Whenever people handle this combat robot, a removable lock must hold its weapon disc through windows in the hull, even against the drive's full 44 N·m, and must stay in if the robot is turned over. Behind the disc's axis, one spoke of the disc has edges running 44° to each side of straight back, and the hull windows' slanted front edges cross the line 92 mm back at 137 mm each side of centre. The hull is 160 mm thick overall; the inner face of its upper skin lies 18 mm, and the disc's mid-height 107.5 mm, below the top. It is pulled by a gloved hand and must be seen from across the pit; one is made a year.

A fork astride the spoke stops the disc both ways and needs nothing fitted to the disc. It stands 92 to 100 mm behind the axis. Its legs fill the space between spoke and window edge with 1 mm play on each side, which makes them about 39 mm wide.

At 44 N·m a leg takes some 315 N at a 140 mm radius. With the hull holding it above and below the disc, bending stays under 20 MPa, so an 8 mm plate of 7075 is ample. Laser cutting gives the outline in one step.

Shoulders 18 mm wide rest on the hull and set the depth, and the legs end flush with the belly. A 28 mm grip bar stands 32 mm above the hull for a glove. A 4.5 mm hole in each leg, just under the upper skin, takes a 4 mm R-clip that keeps the fork in when inverted. Red paint makes it visible.

The model, in FreeCAD:

```python
"""Weapon lock. Seen from the front as fitted: y is the robot's z, up from the floor, which lies 20 mm below the belly. The shoulders stand on the hull's top, at y = 180."""

import math
import FreeCAD as App
import Part
from FreeCAD import Vector

LEFT, RIGHT = 1, -1
SIDES = (LEFT, RIGHT)
PLATE_T = 10
BOTTOM_Z, TOP_Z = 20, 180
ROOF_Z = TOP_Z - PLATE_T
FLANK_ANGLE = 38
WINDOW_OFFSET = 12
UPPER_DOUBLER_T = 8
UPPER_DOUBLER_Z = ROOF_Z - UPPER_DOUBLER_T
DISC_WINDOWS = [  # inner radius; centre and radius of the outer arc; angles of the ends
    (88, (0, -4), 184, (-42, 54)),
    (98, (-7, 12), 184, (142, 223)),  # its rear end brings the centre of mass onto the axis
]
LOCK_Y, LOCK_T, LOCK_PLAY = 92, 8, 1  # its front face when fitted
SPOKE_ANGLE = DISC_WINDOWS[1][3][0] - DISC_WINDOWS[0][3][1]
LOCK_INNER_X = (LOCK_Y + LOCK_T) * math.tan(math.radians(SPOKE_ANGLE / 2)) + LOCK_PLAY  # bears on the spoke
LOCK_OUTER_X = (LOCK_Y * math.cos(math.radians(FLANK_ANGLE)) + WINDOW_OFFSET) / math.sin(math.radians(FLANK_ANGLE)) - LOCK_PLAY  # bears on the windows' slanted edges
LOCK_SHOULDER_W, LOCK_HAND_GAP, LOCK_GRIP_H, LOCK_R = 18, 32, 28, 4
LOCK_CLIP_HOLE = 4.5
LOCK_CLIP_AT = [(side * (LOCK_OUTER_X - 9), UPPER_DOUBLER_Z - 4) for side in SIDES]  # x, z: in either leg, the clip reaches under the upper doubler


def through(shape, points, d):
    """Holes right through the piece, along z."""
    return shape.cut([Part.makeCylinder(d / 2, 600, Vector(x, y, -300)) for x, y in points])


shoulder, grip = LOCK_OUTER_X + LOCK_SHOULDER_W, TOP_Z + LOCK_HAND_GAP
left = [(LOCK_INNER_X, grip), (LOCK_INNER_X, BOTTOM_Z), (LOCK_OUTER_X, BOTTOM_Z), (LOCK_OUTER_X, TOP_Z), (shoulder, TOP_Z), (shoulder, grip + LOCK_GRIP_H)]
outline = [Vector(x, y, 0) for x, y in left + [(-x, y) for x, y in reversed(left)]]
lock = Part.Face(Part.makePolygon(outline + outline[:1])).extrude(Vector(0, 0, LOCK_T))

corners = [e for e in lock.Edges if abs(e.CenterOfMass.z - LOCK_T / 2) < 0.01]
roots = [e for e in corners if abs(e.CenterOfMass.y - TOP_Z) < 0.01 and abs(e.CenterOfMass.x) < shoulder - 1]
lock = lock.makeFillet(LOCK_R, [e for e in corners if not any(e.isSame(root) for root in roots)])
lock = through(lock, LOCK_CLIP_AT, LOCK_CLIP_HOLE)

result = lock
Part.show(result)
```
